Close a drone's battery case so that a user cannot easily open it. Datum: middle of the case's front rim; y toward the tail, depths down from the rim, mm.

- Case: ABS, 27.6 x 63.4, corners 1.6, wall 0.9. Its sides have windows 4.4 wide at y 6 and 58.6, upper edges 5.55 deep. The bay above leaves 1.2 over the rim.
- Cell: 25 wide, y 9.8 to 51.8, top 0.75 deep, but 2.75 deep over its first 3; it must not slide lengthwise.
- Charge board: y 1 to 8.7, 22 wide, top 6.75 deep. It lies loose on ledges, and the charging plug levers it up. Its socket, centred at x −5.4, is 8 wide with its top 3.85 deep; the front wall is open above it. A charge lamp sits at (−3.9, 7.2).
- Bare spring contacts stand on the board at x 4.4 and 9.2 and must never touch. The cell's leads, 1.6 thick, reach them from behind, at y 7.4.
- A latch tongue in the floor, 8.75 deep, bends upward 1.4 at y 59.9 and must not be overbent.

Volume: 200,000 a year.

Four snap hooks replace screws, for which the case has no room beside the cell. Each is 7 mm long and about 1 mm thick, and it bends 0.4 mm on the way in. That is a strain of about 2 %, which ABS takes for a single closing. The hooks catch in the case's windows from inside, so there is no edge to pull.

On a plain plate, however, they let go too easily under a push from inside. With the pack in the hand, a thumb on the latch tongue pushes its stop up and bows the plate. A bow of 0.6 mm tilts the rear hooks inward by the 0.4 mm that they catch, and 5 to 10 N is enough for that. The charging plug can free a front hook in the same way. So a rib crosses the plate at each pair of hooks, 1.15 mm thick and 21 mm long. It ends 1 mm short of the hooks, which must still bend on the way in.

The rear rib, at y 58.6, is 4 mm deep. With 15 mm of plate counted in, it raises the second moment of area from 1.1 to 28 mm⁴, about 25 times. A push of 25 N then bows the plate by no more than 0.6 x 25 / (5 x 25) = 0.12 mm, which tilts the hooks by 0.08 mm. The plain 1.1 mm of plate between rib and hook bends too. About 5 mm of its width, 0.36 mm⁴, carries 12.5 N on a mean arm of 2 mm. At the catch, 5.6 mm down, that adds 12.5 x 2 x 1.1 / (2200 x 0.36) x 5.6 = 0.19 mm. Together this is 0.27 of the 0.4 mm, so the rear hooks hold to about 25 x 0.4 / 0.27 = 37 N. The front rib, at y 5, is only 2 mm deep, to clear the contacts. It gives 6 mm⁴, over 5 times the plain plate, so at 25 N the bow tilts the front hooks by up to 0.4 mm, and the plain ends add the same 0.19 mm. Freeing a front hook thus takes about 25 x 0.4 / 0.59 = 17 N, over 3 times the 5 N of a plain plate.

The plate is 0.95 mm thick, within the 1.2 mm of room. Its other work is done by ribs underneath:

- two reach the charge board and hold it down against the plug, and one of them stands between the contacts;
- one fills the open wall above the socket;
- two stand at the cell's ends;
- a post stops the latch tongue after 1.55 mm.

A 1.2 mm hole shows the charge lamp. Notches over the hooks let parts of the mould through to form the catching faces, so no slides are needed.

The part in CadQuery (millimetres):

```python
"""Battery lid, as it lies in the drone: z points up, and the middle of the case's front rim is at (0, -11.4, 33.95)."""

import math
import cadquery as cq

WALL = 1.0
THIN = 0.9
SKIN = 0.95
RIB = 1.15
RIB_DRAFT = 0.6
SHUT_OFF = 3.5  # lean of edges at which the mould's halves meet
PACK_W, PACK_H, PACK_Y, PACK_Z = 27.6, 10.6, (-11.4, 52), 24.3
CELL, CELL_FOLD = (25, 42, 7.5), 3
CELL_Y = 19.4
HOOKS_Y, HOOK_W, HOOK_L, BARB = (-5.4, 47.2), 4, 7, 0.4
LATCH_STOP = 1.55
POLE_X = (4.4, 9.2)  # plus and minus; they stand off centre, so that the pack goes in only one way up
CLIP_BACK = -4
CHARGER_W, CHARGER_Y, CHARGER_Z = 22, (-10.35, -2.75), 26.4
USB_X, USB_W, USB_H = -5.4, 8, 2.9  # micro-USB B socket, over its flange
CHARGE_LAMP = (-3.9, -4.2)
BOARD_T = 0.8


def tan(degrees):
    return math.tan(math.radians(degrees))


def rib(x0, x1, y0, y1, root, tip):
    """A rib that has this outline at its tip and widens toward its root."""
    grow = 2 * (root - tip) * tan(RIB_DRAFT)
    return (
        cq.Workplane("XY", origin=((x0 + x1) / 2, (y0 + y1) / 2, tip))
        .rect(x1 - x0, y1 - y0)
        .workplane(offset=root - tip)
        .rect(x1 - x0 + grow, y1 - y0 + grow)
        .loft(ruled=True)
    )


PACK_TOP = PACK_Z + PACK_H
CASE_TOP, CASE_FLOOR = PACK_TOP - SKIN, PACK_Z + THIN
LATCH_TIP = PACK_Y[1] - THIN - 1.2
CHARGER_TOP = CHARGER_Z + BOARD_T
CELL_STOPS = (CELL_Y - CELL[1] / 2 + CELL_FOLD - 0.2 - THIN, CELL_Y + CELL[1] / 2 + 0.2)  # ribs at its shoulders and its end
LEDGES_X = (-CHARGER_W / 2 + 0.1, sum(POLE_X) / 2)
HOLDERS_X = (LEDGES_X[0] + 0.5, LEDGES_X[1])  # the lid's ribs over them
HOOK_X = PACK_W / 2 - THIN - 0.2
HOOK_Z = CASE_TOP - HOOK_L + 1.4  # the catching faces


def hook_taper(y, low):
    """A hook's side view, from the middle outward."""
    top, half = CASE_TOP + 0.1, HOOK_W / 2
    narrow = half - (top - low) * tan(SHUT_OFF)
    return (
        cq.Workplane("YZ")
        .polyline([(y - half, top), (y - narrow, low), (y + narrow, low), (y + half, top)])
        .close()
        .extrude(40)
    )


root = CASE_TOP + 0.1
case = cq.Sketch().rect(PACK_W, PACK_Y[1] - PACK_Y[0]).vertices().fillet(1.6)
lid = cq.Workplane("XY", origin=(0, sum(PACK_Y) / 2, CASE_TOP)).placeSketch(case).extrude(SKIN, taper=2)

# closes the notch over the socket
lid = lid.union(rib(USB_X - USB_W / 2, USB_X + USB_W / 2, PACK_Y[0] + 0.1, PACK_Y[0] + 0.1 + RIB, root, CHARGER_TOP + USB_H))

# they hold the board down, and one parts the poles
for x, first, last in (
    (HOLDERS_X[0], CHARGER_Y[1] - 2.2, CHARGER_Y[1] - 0.1),
    (HOLDERS_X[1], CHARGER_Y[0] + 0.4, CLIP_BACK - 0.4),
):
    lid = lid.union(rib(x - RIB / 2, x + RIB / 2, first, last, root, CHARGER_TOP + 0.05))

for y in CELL_STOPS:
    lid = lid.union(rib(-5, 5, y + (THIN - RIB) / 2, y + (THIN + RIB) / 2, root, CASE_TOP - 2.5))

# the latch's stop
stop_tip = CASE_FLOOR + LATCH_STOP
stop_l = root - stop_tip
lid = lid.union(
    cq.Workplane(obj=cq.Solid.makeCone(1, 1 + stop_l * tan(RIB_DRAFT), stop_l, cq.Vector(0, LATCH_TIP - 1.4, stop_tip)))
)

# they keep the plate from bowing, which would tilt the hooks out; the front one clears the contacts
for y, deep in ((HOOKS_Y[0] - 1, 2), (HOOKS_Y[1], 4)):
    lid = lid.union(rib(-10.5, 10.5, y - RIB / 2, y + RIB / 2, root, CASE_TOP - deep))

lid = lid.cut(cq.Workplane("XY", origin=(*CHARGE_LAMP, CASE_TOP - 0.1)).circle(0.6).extrude(SKIN + 0.2))

for y in HOOKS_Y:
    notch = cq.Workplane("XY", origin=(HOOK_X, y, CASE_TOP - 0.1)).box(
        PACK_W - HOOK_X, HOOK_W + 0.2, SKIN + 0.2, centered=(False, True, False)
    )
    hook = (
        cq.Workplane("XZ", origin=(0, y, 0))
        .polyline([
            (HOOK_X - WALL - 0.1, CASE_TOP),
            (HOOK_X, CASE_TOP),
            (HOOK_X + 0.06, HOOK_Z),
            (HOOK_X + 0.15 + BARB, HOOK_Z),
            (HOOK_X + 0.15 + BARB, HOOK_Z - 0.3),
            (HOOK_X - 0.1, CASE_TOP - HOOK_L),
            (HOOK_X - WALL + 0.05, CASE_TOP - HOOK_L),
        ])
        .close()
        .extrude(HOOK_W, both=True)
        .intersect(hook_taper(y, CASE_TOP - HOOK_L - 1))
    )
    lid = lid.cut(notch).cut(notch.mirror("YZ"))
    lid = lid.union(hook).union(hook.mirror("YZ"))

result = lid
```
